Beside the patient's hip, a flat arm and a spacer block are bolted face to face. The joint line shows at the front, where sleeves and fingertips brush past, and is to be covered.

Datum: x outward from the arm's inner face, y up from the middle of the screw pattern, on the common front face of arm and spacer.

- Arm: x 0 to 20, y −73 to 29. Two M4 threads in its front edge at x 10, y ±19, 10 mm deep.
- Spacer: x 20 to 81, y −73 to 33, flush with the arm. It has no threads here.
- A plate stands forward along x = 0, so nothing may pass inward of it.
- Cover the joint line for at least 50 mm round y = 0.
- No load beyond knocks; no sharp corners.
- One part for both sides of the machine; 120 a year.

Only the arm offers threads, so the cover is a flat plate screwed to the arm that reaches over the joint onto the spacer. It is milled from 8 mm 6061 plate, with two 4.5 mm holes at x 10, y ±19.

The body runs from x 0, against the neighbouring plate, to x 25. It therefore passes the joint line at x 20 by 5 mm, and covers it over 58 mm. Three fingers, 9 mm wide and 19 mm apart, continue along the spacer to x 39.5.

The fingers end in full rounds, their roots have 2.1 mm fillets and the body's corners are rounded by 2 to 3 mm, so the outline has no sharp corner. The shape is symmetrical about y = 0, so turning the plate over makes it fit the other side.

Left square as milled, the edges round the faces would be sharp to a fingertip, and either face may lie in front. Both faces are therefore chamfered by 0.5 mm all round, fingers included.

The model, in CadQuery:

```python
"""Comb. x outward from the arm's inner face, y up from the middle finger; z = 0 lies on the arm and the spacer."""

import cadquery as cq

CLEAR = {3: 3.4, 4: 4.5, 5: 5.5, 6: 6.6, 8: 9, 10: 11}
ARM_T = 20
FINGER_ZS, COMB_T = (1094, 1113, 1132), 8
COMB_EDGE = 0.5  # chamfer round both faces, for fingertips brush past and either face may lie in front

fingers = (
    cq.Workplane("XY")
    .pushPoints([((20 + 35) / 2, z - FINGER_ZS[1]) for z in FINGER_ZS])
    .slot2D(35 - 20 + 9, 9)
    .extrude(COMB_T)
)

result = (
    cq.Workplane("XY")
    .box(25, 58, COMB_T, centered=(False, True, False))
    .edges("|Z and <X").fillet(2)
    .edges("|Z and >X").fillet(3)
    .union(fingers)
    .edges("|Z")
    .edges(cq.selectors.BoxSelector((24.9, -24, -1), (25.1, 24, COMB_T + 1)))
    .fillet(2.1)
    .faces("<Z or >Z").edges().chamfer(COMB_EDGE)
    .faces(">Z").workplane(origin=(0, 0, COMB_T))
    .pushPoints([(ARM_T / 2, z - FINGER_ZS[1]) for z in FINGER_ZS[::2]])
    .hole(CLEAR[4])
)
```
